- Job: the walking surface under each foot of a small biped that carries up to 21 N on one foot.
- The foot's underside is flat aluminium, x ±20 and y −47 to 21.6 mm from the ankle's centre (y to the heel). At toe and heel it curves up with a 4 mm outside radius and ends at y = −51 and 25.6.
- It has openings of 28 × 22 mm, 28 × 13 mm and 10 × 8 mm that should not collect dirt.
- Four flush M2 countersunk screws, heads up to 4.6 mm, sit at x −9 and −2.5, y −11 and −2.5. They must stay reachable. The other foot is a mirror image.
- The robot tips about the edge of this surface, so length counts.
- The feet should slide a little on a smooth dry floor when the robot turns.
- 200 a year, one drawing for both feet if possible.

A flat plate is enough, since the foot above it gives the stiffness. I use 1 mm ABS: smooth enough to slide, easy to glue, and routed from sheet. A laser would melt its edges and drive hydrogen cyanide out of the ABS.

The plate is 40 mm wide and 75.6 mm long. It runs 3.5 mm past the foot's flat area at both toe and heel, under the bends. That lengthens the stance from 68.6 to 75.6 mm without a longer foot. The corners are cut off by 3 mm.

It has no opening except four 5.5 mm holes over the screws. The foot's windows are thus closed, yet a driver reaches the screws. A 4.6 mm head has no play in a 4.6 mm hole: a sole glued on slightly off its place would keep the screws from coming out, and would have to be peeled off. The 5.5 mm holes give 0.45 mm all round and leave 1 mm between the closest two.

The outline is symmetrical about the centre line and both faces are alike. Turned over, the same plate matches the mirrored screws of the other foot.

The part in CadQuery (millimetres):

```python
"""Sole. Reaches under the bends of toe and heel, which lengthens the stance."""

import cadquery as cq

FRAME = 2
M2_SUNK = 4.6
HEAD_PLAY = 0.45  # all round a screw's head, so that it comes out past a sole glued on slightly off its place
BEARING_W = 4
BEARING_LIP = 0.9
STANDOFF_L = 6
HEEL_Y = 16.5
SOLE = 1
SOLE_IN = 0.5
FOOT_W = 48
FOOT_CORNER = 7
TOE = -51
HEEL = HEEL_Y + STANDOFF_L + BEARING_W - BEARING_LIP
FOOT_SCREWS = [(x, y) for x in (-9, -2.5) for y in (-11, -2.5)]

sole = (
    cq.Workplane("XY")
    .moveTo(2 * FRAME - FOOT_W / 2, TOE + SOLE_IN)
    .rect(FOOT_W - 4 * FRAME, HEEL - TOE - 2 * SOLE_IN, centered=False)
    .extrude(SOLE)
    .edges("|Z")
    .chamfer(FOOT_CORNER - 2 * FRAME)
    .faces(">Z")
    .workplane(origin=(0, 0, SOLE))
    .pushPoints(FOOT_SCREWS)
    .hole(M2_SUNK + 2 * HEAD_PLAY)  # over the foot's screws
)

result = sole
```
